- Dirt that the air doesn't lift at once must be stopped behind a suction mouth, 70 mm wide, and gathered toward it.
- Holder: a plate with its underside 7 mm above the floor. From above it has a groove 4.4 mm wide and 1 mm deep, then a slot 1.8 mm wide. A flat face closes the groove at 9 mm. Two screws, 156 mm apart, hold the plate against it.
- Path of the groove's centre line: straight for 76 mm behind the mouth, then at each end 45° forward, 20 mm ahead and 20 mm out, with corners of radius 8 mm.
- The robot drives over hard floors at 0.31 m/s and crosses sills 12 mm high, in both directions.
- It should not brake the robot on a flat floor.
- Replaceable without glue. 100,000 a year.

A sill stands higher than the holder, so whatever hangs below has to fold flat and come back. That calls for rubber, moulded in one piece with its flange; EPDM stands up to air and floor cleaners.

The flange is 4 mm wide and 1.1 mm thick. In a groove 1 mm deep it stands 0.1 mm proud. To squeeze that away along the whole flange would take some 100 N, and the 2 mm plate bows by 0.1 mm between its two screws under about 1 N, so the flange lies snug rather than clamped. It can't creep out, because it overlaps the slot by 1.1 mm on each side.

The blade starts 1.4 mm thick and tapers by 1.5° a side to 1.0 mm at its edge. It bends most easily near the floor and leaves the mould freely. It ends 0.7 mm above the floor, so it neither drags nor wears on a flat surface. The price is that grains up to 0.7 mm, fine and medium sand among them, can pass beneath and are left to the air.

That gap, some 130 mm long, opens only about 90 mm² to the rear, so most of the air still comes in from the front, where the dirt is.

The part in build123d (millimetres):

```python
"""Scraper. A soft blade, which folds over sills, on a flange that lies in its holder's groove. z = 0 is the floor, and the robot drives toward -y."""

import math
from build123d import *

DRAFT = 1
FLOOR = 9  # the flat face that closes the groove
SCRAPER_Y, SCRAPER_HALF, SCRAPER_WING, SCRAPER_GAP = -11.8, 38, 20, 0.7


def drafted(sketch, z0, z1, draft=DRAFT, r=0):
    """The sketch at z0, drawn to z1 and narrowing by the draft on its way (widening, if negative). r rounds its edge at z1."""
    way, solids = Vector(0, 0, math.copysign(1, z1 - z0)), []
    for face in sketch.faces():
        solid = Solid.extrude(Pos(0, 0, z0) * face, way * abs(z1 - z0))
        walls = [f for f in solid.faces() if abs(f.normal_at().Z) < 0.5]
        solid = solid.draft(walls, Plane((0, 0, z0), z_dir=way), draft) if draft else solid
        solids.append(solid.fillet(r, solid.faces().sort_by(Axis((0, 0, 0), way))[-1].edges()) if r else solid)
    return solids[0] if len(solids) == 1 else Part(solids)


def pad(sketch, z0, z1, draft=DRAFT, r=0):
    add(drafted(sketch, z0, z1, draft, r))


def scraper_plan(width):
    """Straight behind the mouth, with two wings that reach forward and gather the dirt toward it."""
    half = [(SCRAPER_HALF, SCRAPER_Y), (SCRAPER_HALF + SCRAPER_WING, SCRAPER_Y - SCRAPER_WING)]
    with BuildSketch() as plan:
        with BuildLine() as way:
            FilletPolyline(*[(-x, y) for x, y in half[::-1]], *half, radius=8)
        SlotArc(way.wire(), width)
    return plan.sketch


with BuildPart() as scraper:
    pad(scraper_plan(4), FLOOR, FLOOR - 1.1, 0)
    pad(scraper_plan(1.4), FLOOR - 1.1, SCRAPER_GAP, 1.5)

result = scraper.part
```
